- Insulates the live board of a mains power supply from its earthed steel case. The board carries up to 400 V.
- Datum: x from the centreline, y from the card end, z from the underside.
- Board: 69 wide, underside at z 8, lead tips down to z 6.3. Behind y 205 only the part at x below -6.5 goes on, to y 245, beside a fan.
- Steel: floor top z 0.8, near wall x -35.95, far lip x 35.15 up to z 7.5, cover side x 35.95.
- A control card stands along the far side up to z 36.1, its pins reaching x 34.05.
- Standoffs, 5.5 across, at (18.5, 130), (-18.5, 162.5), (3, 200.5) and (-11, 240.5).
- An earth screw at y 165 and a moving latch behind it need the near wall bare from z 13 up.
- The mains side starts behind y 62. Cooling air should stay above the board.
- Quantity: 100,000 a year.

Gaps of 0.8 to 1.45 mm between board edge and steel are too small for 400 V in air, so a solid barrier is needed. Flame-retardant polycarbonate film, 0.4 thick, fits into them. It is cut on a steel-rule die and folded hot, which needs only cheap tooling.

The film lies on the floor and turns up both sides to z 36.5, which covers the control card's pins on the far side. Outside it is 70.2 wide, so the board fits inside with 0.2 on each side.

The near flap steps down at y 161.2, ahead of the earth screw and latch. Ending it there would leave the last 83.8 mm of the board's near edge 1.45 from bare earthed steel, with no barrier. So the flap carries on to y 245 at a lower height, up to z 12: that is 2.4 above the board's top face and 1 below the latch. Behind y 205 the floor narrows to follow the board past the fan. Holes of 6.5 leave 0.5 round each standoff.

At the front a flap 66 wide folds up to z 5.5. It closes 4.7 of the 7.2 mm under the board and stays 0.8 below the lead tips, so most of the air is kept above.

The part in CadQuery (millimetres):

```python
"""Liner."""

import cadquery as cq

W, H, L = 73.5, 40, 265
T = 0.8  # sheet
X = W / 2
BOARD_L, WING_X, WING_L = 205, -6.5, 245  # the wing lies beside the fan
BOARD_SCREWS = [(-26, 9), (26, 9), (18.5, 130), (3, 200.5), (-11, 240.5), (-6.5, 56)]
NYLON_SCREW = (-18.5, 162.5)  # between the bulk capacitor and a mains choke
STANDOFFS = [*BOARD_SCREWS, NYLON_SCREW]
LINER_T, LINER_R, LINER_X, LINER_H, LINER_Y, LINER_NEAR, LINER_HOLE = 0.4, 0.8, 35.1, 36.5, 62, 161.2, 6.5
LINER_LOW = 12  # top of the near flap behind LINER_NEAR
DAM_Y, DAM_W, DAM_H = 60.5, 66, 5.5  # flap of the liner that keeps the air above the board


def block(xs, ys, zs):
    """A box between three pairs of coordinates."""
    size = [abs(b - a) for a, b in (xs, ys, zs)]
    return cq.Workplane("XY", origin=(min(xs), min(ys), min(zs))).box(*size, centered=False)


# channel: rounded outside less rounded inside
inner_x = LINER_X - LINER_T
liner = (
    block((-LINER_X, LINER_X), (LINER_Y, WING_L), (T, LINER_H))
    .edges("|Y and <Z")
    .fillet(LINER_R + LINER_T)
    .cut(
        block((-inner_x, inner_x), (LINER_Y, WING_L), (T + LINER_T, H))
        .edges("|Y and <Z")
        .fillet(LINER_R)
    )
    .cut(block((-X, -LINER_X + 2), (LINER_NEAR, L), (LINER_LOW, H)))  # clear of the earth screw and the latch
    .cut(block((WING_X, X), (BOARD_L, L), (0, H)))
)

dam = (
    block((-DAM_W / 2, DAM_W / 2), (DAM_Y - LINER_T / 2, LINER_Y + 1), (T, DAM_H))
    .edges("|X and <Y and <Z")
    .fillet(LINER_R + LINER_T)
    .cut(
        block((-X, X), (DAM_Y + LINER_T / 2, LINER_Y + 2), (T + LINER_T, H))
        .edges("|X and <Y and <Z")
        .fillet(LINER_R)
    )
)

holes = (
    cq.Workplane("XY")
    .pushPoints([(x, y) for x, y in STANDOFFS if y > LINER_Y])
    .circle(LINER_HOLE / 2)
    .extrude(2 * T)
)

result = liner.union(dam).cut(holes)
```
